Design the guide for a locking pin in a robot arm's joint brake. The housing is cast aluminium, too soft for the pin to run in directly. Heights are from the housing's floor.

- Housing: a bore of 10.95 mm, 5.5 mm deep, vented at the bottom. The guide must not work loose under the blows.
- Pin: hardened steel, 7.9 mm across. Its thick part reaches from -5.5 to +3 when down and slides up by 2.5 mm. It must never stick, as only a 2 N spring lifts it.
- A star wheel turns above, its underside at +3.5. It must not touch the guide.
- When the brake catches, the star pushes the pin sideways with about 95 N at +4.5, as a blow.
- The joint warms by up to 60 K.
- We need thirty a year.

The side load acts 4.5 mm above the floor. A guide that ended flush would hold the raised pin over only 3 mm, with the load 4.5 mm out. So the bush stands 3 mm proud: it now holds 6 mm of pin, the load is 1.5 mm out, and 0.5 mm is left under the star.

It is a plain ring, 8.5 mm long, 8 mm bore, 11 mm outside. The outside is 0.05 mm over the housing's bore and is pressed in. Over 60 K the aluminium outgrows the steel by 11 × 11e-6 × 60 = 0.007 mm, so the grip remains. Pressing closes the bore by about 0.05 mm at most, and the pin has 0.1 mm of play, so it still slides freely.

42CrMo4 stands up to the blows without hardening. The bush is turned and bored from 12 mm bar in two chuckings. Chamfers of 0.3 mm on all four edges start it in the housing and the pin in the bush.

CAD program (build123d, mm):

```python
"""Pin guide."""

from math import hypot
from types import SimpleNamespace as Sizes
from build123d import *

LEAD_IN = 0.4
BRAKE = Sizes(shoulder=3, lining=0.5, star_t=2, washer=1, spring=2.5, drawn_in=0.2, end=13, arms=4, angle=120, pin=8, guide=11, guide_bore=10.95, seat=5.5, pocket=5, stem=3, stroke=2.5)
BRAKE.star = BRAKE.shoulder + BRAKE.lining
BRAKE.keyed = BRAKE.star + BRAKE.star_t + BRAKE.lining
BRAKE.clip = BRAKE.keyed + 2 * BRAKE.washer + BRAKE.spring
BOARD = Sizes(pillar=18, t=1.6, angles=(80, 240, 330), lead_angle=215, disc=14, solenoid=(14, 17), head=(5, 6, 3), disc_angle=150, magnet_angle=232, notch=11.5, notch_corner=1.5)
PROFILES = []


def chamfered(points):
    """An outline in which a corner's third number is its chamfer."""
    out = []
    for k, (u, v, *size) in enumerate(points):
        if not size:
            out.append((u, v))
            continue
        for a, b, *_ in (points[k - 1], points[(k + 1) % len(points)]):
            share = size[0] / hypot(a - u, b - v)
            out.append((u + (a - u) * share, v + (b - v) * share))
    return out


def outline(points, plane=Plane.XY):
    """A polygon in which a corner's third number is its radius."""
    with BuildSketch(plane) as sketch:
        Polygon(*[p[:2] for p in points], align=None)
        for u, v, *radius in points:
            if radius:
                fillet(sketch.vertices().sort_by_distance((u, v, 0))[0], radius[0])
    return sketch.sketch


def turn(points, mode=Mode.ADD, at=Plane.XY):
    """Revolves an outline of (radius, z) about the plane's z."""
    PROFILES.append(chamfered(points))
    revolve(outline(PROFILES[-1], Plane(at.origin, at.x_dir, -at.y_dir)), Axis(at.origin, at.z_dir), mode=mode)


def bush(bore, outside, z0, z1, edge=LEAD_IN):
    """The outline of a ring with broken edges."""
    edge = [edge] if edge else []
    return [(bore / 2, z0, *edge * bool(bore)), (outside / 2, z0, *edge), (outside / 2, z1, *edge), (bore / 2, z1, *edge * bool(bore))]


BRAKE.top = BOARD.pillar + BOARD.t + 1.5
points = bush(BRAKE.pin, BRAKE.guide, -BRAKE.seat, BRAKE.shoulder, 0.3)

with BuildPart() as part:
    turn(points)

result = part.part
```
